This bracket holds the root of a removable drone arm between two hub discs, 100 mm apart, with the arm's axis midway. All positions are from that axis, seen from outside, with angles anticlockwise from the right. The discs have M4 clearance holes 24 mm to each side, and the lower one also has 3 mm dowel holes at 17 mm; the dowels reach 5 mm above it.

The arm brings a 5 mm flange with a spigot 43.94 mm across and 7.5 mm long. Its M5 clearance holes lie at 29 mm radius, at 90°, 240° and 300°, and its top edge is 35.5 mm up. A 3 mm key at 26.5 mm radius and 225° must stand 6 mm out, to refuse arms of the other hand. Three 4.7 mm motor leads hang under the 40 mm tube as it slides in.

Bending reaches 126 N m, tip upward. 120 a year.

The moment leaves through the discs as a pair of forces, 126/0.1 = 1.26 kN at each, so the bracket works as an upright plate in bending. I mill it from 6061, 58 mm wide and 10 mm thick. That leaves 3 mm beside each M4 thread in its edges. I estimate under 180 MPa at the bore, to be confirmed by a proof load.

The bore is 44 mm, with a 1.2 mm chamfer on the outer face to catch the spigot. Upward bending opens the flange at the bottom, where two M5 screws share 126/0.0606 = 2.1 kN. Their threads run through the full 10 mm.

A gate 14 mm wide leads from the bore down into a 36 x 9 mm window. The three leads bundle to about 10 mm, so they pass through it, and the flange covers most of it afterwards. Two three-cornered windows at the top save weight. The dowel and key holes are 2.98 mm, for a press fit.

The model, in CadQuery:

```python
"""Root bracket CCW."""

import math
import cadquery as cq

SHEET = 3
HUB_GAP = 100
PITCH = {2.5: 0.45, 3: 0.5, 4: 0.7, 5: 0.8}  # ISO metric coarse
PRESS = 0.02
REAMING = 0.2
REAM_RUN_ON = 0.7
BRACKET_W, BRACKET_SCREW, BRACKET_THREAD = 58, 24, 10  # thread depth
SOCKET_T = 10
SOCKET_D = 44
BRACKET_CORNER = 3.5
SOCKET_LEAD_IN = 1.2
FOOT_DOWEL, FOOT_DOWEL_X = (3, 8), 17  # diameter and length; two under the bracket place it on the lower disc
LEAD_GATE = 14  # from the socket down into its window, behind the flange: the motor leads pass there as the arm goes in
FLAT_WINDOW, FLAT_WINDOW_Z = (36, 9), 38
CORNER_WINDOW = ((3, 43), (19.5, 43), (19.5, 18))
FLANGE_PCR = 29
FLANGE_SCREWS = {"CCW": (90, 240, 300), "CW": (60, 120, 240, 300)}
ARM_KEY = (3, 16)
KEY_R = 26.5
KEY_ANGLE = {"CCW": 225, "CW": 315}


def polar(r, angle):
    return r * math.cos(math.radians(angle)), r * math.sin(math.radians(angle))


def tapped(part, side, points, d, depth):
    """Blind threads in that side, with the tap drill's run-on of three pitches."""
    return (
        part.faces(side)
        .workplane(centerOption="CenterOfBoundBox")
        .pushPoints(points)
        .hole(d, depth)
        .pushPoints(points)
        .hole(d - PITCH[d], depth + 3 * PITCH[d])
    )


def bracket(thick, bore, mouth, windows, hand):
    """A bulkhead between the hub discs, lying flat: y is up in the aircraft, z outward. A root bracket has a hand."""
    part = (
        cq.Workplane("XY")
        .box(BRACKET_W, HUB_GAP, thick, centered=(True, True, False))
        .faces(">Z")
        .workplane()
        .hole(bore)
        .faces(">Z")
        .edges("%CIRCLE")
        .chamfer(mouth)
    )
    for window in windows:
        part = part.cut(window)

    gate = (
        cq.Workplane("XY")
        .box(LEAD_GATE, FLAT_WINDOW_Z, thick, centered=(True, False, False))
        .translate((0, -FLAT_WINDOW_Z, 0))
    )
    part = (
        part.cut(gate)
        .faces(">Z")
        .workplane(origin=(0, 0, 0))
        .pushPoints([polar(FLANGE_PCR, a) for a in FLANGE_SCREWS[hand]])
        .hole(5)  # M5
        .pushPoints([polar(KEY_R, KEY_ANGLE[hand])])
        .hole(ARM_KEY[0] - PRESS)
    )

    screws = [(-BRACKET_SCREW, 0), (BRACKET_SCREW, 0)]
    for side in (">Y", "<Y"):
        part = tapped(part, side, screws, 4, BRACKET_THREAD)

    dowels = [(-FOOT_DOWEL_X, 0), (FOOT_DOWEL_X, 0)]
    return (
        part.faces("<Y")
        .workplane(centerOption="CenterOfBoundBox")
        .pushPoints(dowels)
        .hole(FOOT_DOWEL[0] - PRESS, FOOT_DOWEL[1] - SHEET)
        .pushPoints(dowels)
        .hole(FOOT_DOWEL[0] - REAMING, FOOT_DOWEL[1] - SHEET + REAM_RUN_ON)
    )


flat_window = (
    cq.Workplane("XY")
    .box(*FLAT_WINDOW, SOCKET_T, centered=(True, True, False))
    .edges("|Z")
    .fillet(BRACKET_CORNER)
    .translate((0, -FLAT_WINDOW_Z, 0))
)

corner = (
    cq.Workplane("XY")
    .polyline(CORNER_WINDOW)
    .close()
    .extrude(SOCKET_T)
    .edges("|Z")
    .fillet(BRACKET_CORNER)
)

result = bracket(SOCKET_T, SOCKET_D, SOCKET_LEAD_IN, [flat_window, corner, corner.mirror("YZ")], "CCW")
```
